Two moulded water tanks stand one above the other in a robot, and their length varies by about 3 mm either way. Each needs something soft at its front, to keep it pressed back against its rear support.

- A flat steel bar crosses in front of the tanks, with a nominal gap of 8 mm.
- Bar and flat tank wall face each other over a band 38 mm high and about 400 mm long.
- When the robot brakes, a full tank of 85 kg pushes forward with about 170 N.
- Damp, indoors, never touched in use.
- One per tank, 3,000 a year.

The gap can be anything from 5 to 11 mm. A foam strip 12 mm thick is always squeezed, by 1 mm at the shortest tank and 7 mm at the longest, so nobody has to fit shims.

It measures 300 x 30 mm, which stays inside the flat band with at least 3 mm to spare above and below. Braking then loads it with 170 / 9,000 = 0.019 MPa, and the foam's grade has to be chosen for that.

The strips are cut from sheet on a steel-rule die and glued to the bar. The corners are rounded 5 mm.

CAD program (OpenSCAD, mm):

```openscad
// Tank pad. Presses a tank back against its rear support, whatever its moulded length.

$fn = 96;

PAD_T = 12;
PAD_L = 300;
PAD_W = 30;
CORNER_R = 5;

// A rectangle centred on the origin, with rounded corners.
module oblong(w, h, r) {
    offset(r = r)
        square([w - 2 * r, h - 2 * r], center = true);
}

linear_extrude(height = PAD_T)
    oblong(PAD_L, PAD_W, CORNER_R);
```
